A patient's healthy left hand wears a thin glove with a switch in its palm. Two of these pieces, one for the back and one for the palm, form the part from the wrist to the hand. Datum: wrist edge, middle of the hand, mm.
- The glove is pulled on by a weak hand, so it has no closure. The wrist end must pass a hand 230 round.
- The two pieces meet in side seams.
- An elastic binding, 6 wide, goes over the wrist edge.
- At x 60 a knuckle panel follows, 82 wide from y -30 to y 52. The thumb's sleeve joins beside it.
- The hand there is up to 100 wide.
- Worn for hours, washed often.
- 40,000 a year.

With no closure, the cloth itself has to open. I use four-way stretch knit, 1 mm thick. At the wrist the two halves make a tube about 73 × 42 mm inside, which must stretch by about a quarter to pass 230 mm. A tighter wrist would sit better but would be a struggle for a weak hand, so the binding does the gripping.

The piece is 60 mm long and widens from 75 to 104 mm, following the hand. At the wide end the knuckle panel takes 82 mm, which leaves 22 mm on one side for the thumb.

The knit is set over a pad and trimmed, so the rounded shape needs no darts. Back and palm have the same outline about the side seams, so one pad and one cutting line serve both, and the sewing room can't mix them up.

The model, in CadQuery:

```python
"""Mirror cuff."""

import math
import cadquery as cq

MIRROR_T = 1  # a pull-on glove of four-way stretch knit: its cuff, 184 round inside, passes a hand of 229 with a quarter of stretch
MIRROR_CUFF = [(0, -37.5, 37.5, 0, 22, 2.3, 2.3), (20, -40.5, 40.5, 0, 22, 2.4, 2.4), (40, -46.5, 46.5, 0, 23.5, 2.8, 2.8), (60, -52, 52, 0, 24, 3.2, 3.2)]


def block(x0, x1, y0, y1, z0, z1):
    return cq.Workplane("XY").box(x1 - x0, y1 - y0, z1 - z0, centered=False).translate((x0, y0, z0))


SKIRT = 12  # the pads over which cloth is formed run on so far below the trimmed piece, and half as far past its two ends


def pad(rows, grow=0):
    """A smooth half body through rows, grown or shrunk all round."""
    def beyond(a, b, x):
        return tuple(u + (v - u) * (x - a[0]) / (b[0] - a[0]) for u, v in zip(a, b))

    rows = [beyond(rows[0], rows[1], rows[0][0] - SKIRT / 2), *rows[1:-1], beyond(rows[-1], rows[-2], rows[-1][0] + SKIRT / 2)]
    rings = []
    for k, (x, y0, y1, crown, high, *fullness) in enumerate(rows):
        a, b = rows[max(k - 1, 0)], rows[min(k + 1, len(rows) - 1)]
        out, points = [grow * math.hypot(1, (b[i] - a[i]) / (b[0] - a[0])) for i in (1, 2, 4)], []
        for turn in range(0, 181, 15):
            c, s = math.cos(math.radians(turn)), math.sin(math.radians(turn))
            full, half = fullness[c > 0], y1 - crown if c > 0 else crown - y0
            r = (abs(c) ** full + s**full) ** (-1 / full)
            normal = cq.Vector(0, math.copysign(abs(c) ** (full - 1), c) / half, s ** (full - 1) / high).normalized()
            points.append(cq.Vector(x, crown + r * c * half + normal.y * out[c > 0], r * s * high + normal.z * out[2]))
        hem = [cq.Vector(x, y, grow - SKIRT) for y in (y1 + out[1], y0 - out[0])]
        arch = cq.Edge.makeSpline([hem[0], *points, hem[1]], parameters=list(range(len(points) + 2)))
        rings.append(cq.Wire.assembleEdges([arch, cq.Edge.makeLine(*hem)]))
    return cq.Workplane(obj=cq.Solid.makeLoft(rings))


rows = MIRROR_CUFF
x0 = 0
x1 = MIRROR_CUFF[-1][0]
z0 = 0
grow = 0
y0 = -100
y1 = 100
t = MIRROR_T

result = pad(rows, grow).intersect(block(x0, x1, y0, y1, z0, 100)).cut(pad(rows, grow - t))
```
